A printer's bed slides on two upright shafts at the rear of a heated chamber. This part steadies them at mid-height, stops the bed at the top and carries the board that senses it there.

Origin: the lead screw's axis, at the middle height of a frame rail. x is to the right, y toward the rail.

- Shafts: 12 mm, at x = ±53, y = 0. They are slid through at assembly. Their ends are held about 290 mm below and 280 mm above.
- Lead screw: 8 mm, turning, must not touch.
- Rail: face at y = 45, 20 mm high, its edges rounded 1.5 mm, with a slot for M4 nuts at z = 0.
- Bed carriage: flat top, 136 × 32 mm, to be stopped at z = -20.
- Sensor board: 36 × 14 mm, back at y = -15, middle at x = -27, z = -13; holes at x = -41 and -22.
- Loads: 40 N forward from both shafts; 200 N upward if the bed is driven into the stop.
- 70 °C. 20 a year.

One printed ABS block can join shafts, rail, stop and board without any setting at assembly. It stands 70 °C at these low stresses.

The bar is 132 × 30 × 20 mm, with two reamed 12.05 mm bores, chamfered below where the shafts enter. The lead screw has an 11 mm hole, 1.5 mm clear all round. Behind the bar, the block runs back to the rail at its full height.

Two M4 screws at x = ±41 pass through the whole 60 mm depth, their heads sunk 4 mm in the front. The plastic is thus squeezed along its full length, and no thin flange has to bend. If the bed pushes up with 200 N, 45 mm from the rail, and the shafts give no help, the block tips on the edge of the rail's flat face, 8.5 mm above the two screws, and they pull 200 × 45 / 8.5 = 1060 N together. The stop lies left of the middle, so the left screw takes about 880 N of it, which an M4 holds. The ABS under its head does not: 880 N on 22.6 mm² is 39 MPa, and at 70 °C it yields at some 20 to 25 MPa.

So the shafts must help, and they do. At 70 °C the ABS has grown more than the steel, and the play of 0.05 mm in the bores has become about 0.1 mm. Once the head has sunk 0.1 / 20 × 8.5 = 0.04 mm, this play is used up and the shafts take the tilt. The left one then bears about three quarters of the 9000 N mm, or 6800 / 13 = 520 N at each end of its bore, which is 4 MPa on 12 × 10 mm.

A lug of 36 × 30 mm hangs 10 mm below the bar to reach the stop height. Its front also backs the sensor board, with two 2.3 mm pilot holes for tapping screws.

CAD program (FreeCAD, mm):

```python
"""Z steady. Steadies the shafts at the middle rail; its lug stops the bed and carries the Hall board.

Origin on the lead screw's axis, at the bar's underside: 10 below the middle of the rail.
"""

import FreeCAD as App
import Part
from FreeCAD import Vector

Y, Z = Vector(0, 1, 0), Vector(0, 0, 1)
SIDES = (-1, 1)
CAP_HEAD = {3: (5.5, 3, 2.5), 4: (7, 4, 3), 5: (8.5, 5, 4)}  # ISO 4762: head diameter, height, key
CLEAR = {3: 3.4, 4: 4.5, 5: 5.5, 8: 8.4}  # clearance holes
PILOT = 2.3  # pilot hole of a 2.9 tapping screw
PROFILE = 20
OUTER = 300  # half the frame's width and depth
INNER = OUTER - PROFILE
MID_Z = 495
FLANGE = 6  # thickness of the flange at the rail
SHAFT_HOLE = 12.05
X_SHAFT_Z = 545
HALL_W = 14
HALL_HOLES = (-14, 5)
HALL_PILOT_L = 8.6
NOZZLE_Z = -73
Z_Y = 235
Z_SHAFT_X = 53
Z_BLOCK_X, Z_BLOCK_Y = 66, 15
Z_MID_SCREWS = (-41, 41)
Z_FOOT_Z = (193.6, 204)
Z_MID_Z = (485, 505)
Z_CARRIAGE_Z = (250, 321)
LEAD_D = 8
Z_HALL_X = -27
BED_TOP = 318
Z_RANGE = (Z_FOOT_Z[1] - Z_CARRIAGE_Z[0], X_SHAFT_Z + NOZZLE_Z - BED_TOP)


def both(size):
    return -size, size


def height(span):
    return span[1] - span[0]


def block(x, y, z, r=0):
    """A box between limits, its upright edges rounded."""
    box = Part.makeBox(height(x), height(y), height(z), Vector(x[0], y[0], z[0]))
    if r:
        upright = [e for e in box.Edges if abs(e.Vertexes[0].Z - e.Vertexes[1].Z) > 1e-6]
        box = box.makeFillet(r, upright)
    return box


def bore(body, point, way, d, depth, lead_in=0):
    """A hole from point along way, with a chamfer at its mouth."""
    body = body.cut(Part.makeCylinder(d / 2, depth, point, way))
    if lead_in:
        body = body.cut(Part.makeCone(d / 2 + lead_in, d / 2, lead_in, point, way))
    return body


Z_BACK = INNER - Z_Y
Z_GRIP = Z_BACK + Z_BLOCK_Y - CAP_HEAD[4][1]  # the screws go through the whole block, their heads sunk


def z_block(span, on_rail, screws, grip):
    """A bar across both shafts; on_rail is the height of the rail that it is screwed to."""
    bar = block(both(Z_BLOCK_X), both(Z_BLOCK_Y), (0, height(span)), 4)
    web = block(both(screws[-1] + 12), (0, Z_BACK), (0, height(span)))
    flange = block(both(Z_BLOCK_X), (Z_BACK - FLANGE, Z_BACK), (0, max(height(span), on_rail + 8 - span[0])))
    body = bar.multiFuse([web, flange]).removeSplitter()
    for x in screws:
        body = bore(body, Vector(x, Z_BACK, on_rail - span[0]), -Y, CLEAR[4], grip)
        body = bore(body, Vector(x, Z_BACK - grip, on_rail - span[0]), -Y, 8, 70)
    return body


Z_STOP = Z_CARRIAGE_Z[1] + Z_RANGE[1] - Z_MID_Z[0]
Z_HALL_Z = Z_STOP + HALL_W / 2

steady = z_block(Z_MID_Z, MID_Z, Z_MID_SCREWS, Z_GRIP)
lug = block((Z_HALL_X - 18, Z_HALL_X + 18), both(Z_BLOCK_Y), (Z_STOP, 0))
steady = steady.fuse(lug).removeSplitter()
for s in SIDES:
    steady = bore(steady, Vector(s * Z_SHAFT_X, 0, 0), Z, SHAFT_HOLE, 30, 0.6)
steady = bore(steady, Vector(0, 0, 0), Z, LEAD_D + 3, 30)
for at in HALL_HOLES:
    steady = bore(steady, Vector(Z_HALL_X + at, -Z_BLOCK_Y, Z_HALL_Z), Y, PILOT, HALL_PILOT_L)

result = steady
Part.show(result)
```
